Each arm of our six-rotor drone folds at a hinge. This part locks the hinge straight, by hand and in gloves, and slides back toward the hull to free it. 360 a year.

Distances run outward along the arm from where the inner fitting begins. That fitting is a 47 mm collar with a 56 mm flange from 53 to 60. At 60 the outer fitting butts against it: 54 mm across, with an M60 × 1.5 external thread from 87 to 96.

Tightened with about 10 N m, the lock must press the butt faces together with 1 kN. It must also carry the arm's bending at full thrust, 55 N m, because the hinge pin has play. It may not unwind under vibration. Rain and dust reach it.

A union nut does this with one part: a lip pulls behind the flange while the thread draws in the outer fitting. With a friction coefficient of 0.15, 10 N m gives about 1 kN.

It is turned from thick aluminium tube, with thread, pilot and lip in one chucking so that they run true. The lip is 6 mm thick, and its 47.3 mm bore slides on the collar. A 56.1 mm pilot centres it on the flange.

Between pilot and thread it is hollowed to 63 mm, which leaves 1 mm under the 65 mm outside between its ribs. Even without the ribs' help, bending gives only 55,000 / 3,168 = 17 MPa there and the preload 5 MPa, so more wall would only be weight.

A groove in the lip holds an O-ring of 1.5 mm cord. Squeezed to 1.25 mm on the collar, it drags enough to resist unwinding. The inner end's outer edge is rounded to 2 mm for the hand.

A smooth 65 mm outside could not be tightened in gloves. At its 32.5 mm radius 10 N m takes 308 N of friction, and a wet glove, with a coefficient of about 0.2, would have to press with 1.5 kN in all, more than a hand can. So twelve ribs run along the outside from 54 to 96, 6 mm wide and 2 mm high, and the glove pushes on their sides instead of relying on friction. They are milled from a 69 mm outside before the sleeve is hollowed, down to a round 65 mm so that the 1 mm wall stays between them. Their long edges are rounded to 0.5 mm to spare the gloves. They add 16 g.

The model, in FreeCAD:

```python
"""Lock sleeve. A union nut: its lip bears behind the inner fitting's flange and its thread draws the outer fitting on to the butt face, with 1 kN for 10 N m."""

import math

import FreeCAD as App
import Part
from FreeCAD import Vector

FLANGE_D = 56
FLANGE_S = 53
LOCK_THREAD = 60
LOCK_FROM = 87
SLEEVE_D, SLEEVE_FROM, SLEEVE_TO, SLEEVE_BORE, SLEEVE_ROUND = 65, 47, 97, 47.3, 2
SLEEVE_SEAM, SEAM_W, SEAM_DEPTH = 51, 1, 0.5  # fine groove round the sleeve's inner end
RIBS, RIB_W, RIB_H, RIB_ROUND, RIB_FROM, RIB_TO = 12, 6, 2, 0.5, 54, 96  # grip for gloves
SLEEVE_PILOT_D, SLEEVE_PILOT_TO, SLEEVE_HOLLOW_D = FLANGE_D + 0.1, 57, 63
O_GROOVE_D = 49.5
O_GROOVE_W = 2
LEAD_IN = 0.5

X_AXIS = Vector(1, 0, 0)


def rod(d, start, way, length):
    return Part.makeCylinder(d / 2, length, start, way)


def tube(d, wall, length):
    return rod(d, Vector(), X_AXIS, length).cut(rod(d - 2 * wall, Vector(), X_AXIS, length))


def turned(profile):
    """A body of revolution from (radius, place along the axis) corners."""
    points = [Vector(a, r, 0) for r, a in profile]
    face = Part.Face(Part.makePolygon(points + points[:1]))
    return face.revolve(Vector(), X_AXIS, 360)


O_RING_S = (SLEEVE_FROM + FLANGE_S) / 2

lip, pilot, thread, outside, hollow = SLEEVE_BORE / 2, SLEEVE_PILOT_D / 2, LOCK_THREAD / 2, SLEEVE_D / 2, SLEEVE_HOLLOW_D / 2

# across one rib, rooted in the middle of the wall
root = (outside + hollow) / 2
crest = outside + RIB_H
shoulder = math.sqrt(crest**2 - (RIB_W / 2)**2)
left_top = Vector(RIB_FROM, -RIB_W / 2, shoulder)
right_top = Vector(RIB_FROM, RIB_W / 2, shoulder)
sides = Part.makePolygon([left_top, Vector(RIB_FROM, -RIB_W / 2, root), Vector(RIB_FROM, RIB_W / 2, root), right_top])
top = Part.Arc(right_top, Vector(RIB_FROM, 0, crest), left_top).toShape()
rib = Part.Face(Part.Wire(sides.Edges + [top])).extrude(Vector(RIB_TO - RIB_FROM, 0, 0))
rib = rib.makeFillet(RIB_ROUND, [e for e in rib.Edges if e.Length > 2 * RIB_W and e.CenterOfMass.z > outside])

sleeve = turned([(lip, SLEEVE_FROM), (outside, SLEEVE_FROM), (outside, SLEEVE_TO - LEAD_IN), (outside - LEAD_IN, SLEEVE_TO), (thread + LEAD_IN, SLEEVE_TO), (thread, SLEEVE_TO - LEAD_IN),
                 (thread, LOCK_FROM), (hollow, LOCK_FROM), (hollow, SLEEVE_PILOT_TO), (pilot, SLEEVE_PILOT_TO), (pilot, FLANGE_S), (lip, FLANGE_S)])
sleeve = sleeve.makeFillet(SLEEVE_ROUND, [e for e in sleeve.Edges if isinstance(e.Curve, Part.Circle)
                                          and e.Curve.Radius > hollow and e.CenterOfMass.x < SLEEVE_FROM + 0.1])
sleeve = sleeve.cut(rod(O_GROOVE_D, Vector(O_RING_S - O_GROOVE_W / 2, 0, 0), X_AXIS, O_GROOVE_W))
sleeve = sleeve.cut(tube(SLEEVE_D + 2, SEAM_DEPTH + 1, SEAM_W).translated(Vector(SLEEVE_SEAM, 0, 0)))
sleeve = sleeve.multiFuse([rib.rotated(Vector(), X_AXIS, i * 360 / RIBS) for i in range(RIBS)])

result = sleeve.removeSplitter()
Part.show(result)
```
